Two small bearings carry a worm, and a disc spring keeps them free of play. This plug closes the bore and loads the spring. Depths are from the housing's end face.
- Housing: M17 × 1 thread, 6.5 mm deep, then a 16 mm bore.
- Bearing: outer face at 7 mm. Its inner ring, 8.5 mm across, turns.
- Disc spring: 14 × 7.2 × 0.5 mm, free height 0.9. Its outer edge rests on the bearing, and its inner edge on the plug, which must also centre it.
- Spring load: more than the worm's thrust of 133 N; the spring gives 168 N at a height of 0.75 mm.
- The end face butts against a wall, so nothing may stand out of it.
- The setting must be adjustable from outside and then stay put.
- 300 plugs a year.

With the spring at 0.75 mm, the plug's inner face lies 6.25 mm deep. A body 5.8 mm long then ends 0.45 mm below the housing's end face.

On the inner face a pilot 7 mm across and 0.4 mm high centres the spring's 7.2 mm hole. It stops 0.35 mm short of the turning inner ring. The first 1.3 mm of the body is a plain 15.6 mm nose, and 4.5 mm of M17 × 1 follows.

One turn is 1 mm, so the spring's 0.15 mm of travel takes 54 degrees of rotation. The bearings yield a little too, so the plug is turned about 75 degrees from where the play is gone. Two 2.5 mm holes on a 9 mm circle take a pin spanner. Locking compound on the thread then holds the setting.

The plug is turned from 11SMnPb30 bar for a clean fine thread, drilled in a jig and blackened.

The model, in build123d:

```python
"""Worm plug. Set with locking compound; it centres the disc spring and presses it on the outer ring of the bearing next to it.

The plug's outer face lies on z = 0, 0.45 below the housing's end face once set, and z points into the housing.
"""

from math import radians, tan
from build123d import *

POINT = 118  # drill point
PLUG_THREAD = 17
PLUG_L, PLUG_NOSE_D, PLUG_NOSE_L, PLUG_PILOT_D, PLUG_PILOT_H = 5.8, 15.6, 1.3, 7, 0.4
PLUG_PIN_D, PLUG_PIN_CIRCLE, PLUG_PIN_DEPTH = 2.5, 9, 3
UP = (Align.CENTER, Align.CENTER, Align.MIN)


def section(*corners):
    """Half section of a round piece, from (diameter, height) corners."""
    return Plane.XZ * Face(Wire.make_polygon([(d / 2, z) for d, z in corners]))


def point_length(d):
    return d / 2 / tan(radians(POINT / 2))


def facing(origin, way):
    """A place whose z points that way."""
    return Location(Plane(origin, z_dir=way))


class DrilledHole(BasePartObject):
    """Blind hole that ends in the drill's point."""

    def __init__(self, d, depth):
        outline = section((0, 0), (d, 0), (d, -depth), (0, -depth - point_length(d)))
        super().__init__(Solid.revolve(outline, 360, Axis.Z), mode=Mode.SUBTRACT)


threaded, run = PLUG_L - PLUG_NOSE_L, (PLUG_THREAD - PLUG_NOSE_D) / 2
with BuildPart() as plug:
    revolve(section((0, 0), (PLUG_NOSE_D, 0), (PLUG_THREAD, run), (PLUG_THREAD, threaded - run), (PLUG_NOSE_D, threaded),
                    (PLUG_NOSE_D, PLUG_L), (0, PLUG_L)), Axis.Z)
    with Locations((0, 0, PLUG_L)):
        Cylinder(PLUG_PILOT_D / 2, PLUG_PILOT_H, align=UP)
    with Locations(facing((0, 0, 0), (0, 0, -1))), PolarLocations(PLUG_PIN_CIRCLE / 2, 2):
        DrilledHole(PLUG_PIN_D, PLUG_PIN_DEPTH)

result = plug.part
```
